Cables lie loose around a turning sleeve in a vehicle. They must never touch it; design the fixed barrier between them.

- Datum: the sleeve's vertical axis and the top of a fixed 2 mm sheet-steel lid that surrounds it on all sides but the motor's.
- The sleeve turns at up to 60 degrees a second. Its screw heads reach 77 mm from the axis.
- A fixed sheet-metal dish closes the space 169 mm above the lid. It is taken off for service, and the barrier stays.
- A motor's flange comes to 83 mm from the axis on one side. There the lid is cut away 78 mm wide, from its round hole out past the motor.
- The sleeve's own flange, 80 mm in radius, turns 5 mm below the lid's top.
- The thinnest cable within reach is 4 mm thick. Cables only lean on the barrier.
- Dry indoor air, some grease.
- 100 a year.

Between the screw heads at 77 mm and the motor flange at 83 there are only 6 mm, so the barrier has to be thin and round. A tube of 1.5 mm DC01 with an inside radius of 79 leaves 2 mm to the heads and 2.5 mm to the flange.

No stock tube is needed: a laser-cut strip about 501 mm long is rolled and welded at its seam. It is then stitched to the lid, which is steel too, so the two come off as one piece.

The tube is 166 mm high. That leaves 3 mm under the dish: enough to take the dish off and put it back without touching, and too little for a 4 mm cable to slip through. The load is only that of leaning cables, so the closed ring needs no ribs or beads.

On the motor's side the tube's foot crosses the lid's cut-out. With a plain tube, the gap to the motor flange grows from 2.5 mm in the middle to about 12 mm at the sides, and a 4 mm cable can dip through it onto the turning sleeve. So a flat lip of the same 1.5 mm sheet reaches from the foot to a straight edge 81 mm from the axis, and leaves only 2 mm to the motor flange. It is 90 mm wide, so it rests on the lid for 6 mm at each side of the cut-out, and the sleeve's flange turns 5 mm below it.

In the middle the lip is only 2 mm wide, so it lies under the tube's wall: the strip's lower edge is cut back 1.5 mm for it, over about 96 mm. It is welded to the tube near its two ends, where it is broad and the bead stays clear of the motor flange.

CAD program (CadQuery, mm):

```python
"""Shield. It stands still round the sleeve, from the lid's top (z = 0) to just under the dish, here called the well, to keep cables off what turns."""

import cadquery as cq

WELL_Z = 343
FLOOR_Z = 24
FLOOR_T = 6
FLOOR_TOP = FLOOR_Z + FLOOR_T
GIRDER_H = 70
GIRDER_TOP = FLOOR_TOP + GIRDER_H
GIRDER_SEAT = 4
BASE_T = 19
BASE_Z = GIRDER_TOP - GIRDER_SEAT
BASE_TOP = BASE_Z + BASE_T
SLEEVE_PCD = 144
BRIDGE_H = 57
GUARD_T = 2
GUARD_GAP = 2
SHIELD_T, SHIELD_GAP = 1.5, 3  # the gap is to the well
SHIELD_R, SHIELD_H = (SLEEVE_PCD + 10) / 2 + GUARD_GAP, WELL_Z - SHIELD_GAP - BASE_TOP - BRIDGE_H - GUARD_T  # clear of the sleeve screws' heads
LIP_W, LIP_Y = 90, 81  # the lip rests on the lid at both sides of the motor's cut-out, and ends 2 short of the motor's flange

# the lip, under the tube's wall on the motor's side (+y)
lip = cq.Workplane("XY").box(LIP_W, LIP_Y, SHIELD_T, centered=(True, False, False))
bore = cq.Workplane("XY").circle(SHIELD_R).extrude(SHIELD_H)

shield = (
    cq.Workplane("XY")
    .circle(SHIELD_R + SHIELD_T)
    .extrude(SHIELD_H)
    .union(lip)
    .cut(bore)
)

result = shield
```
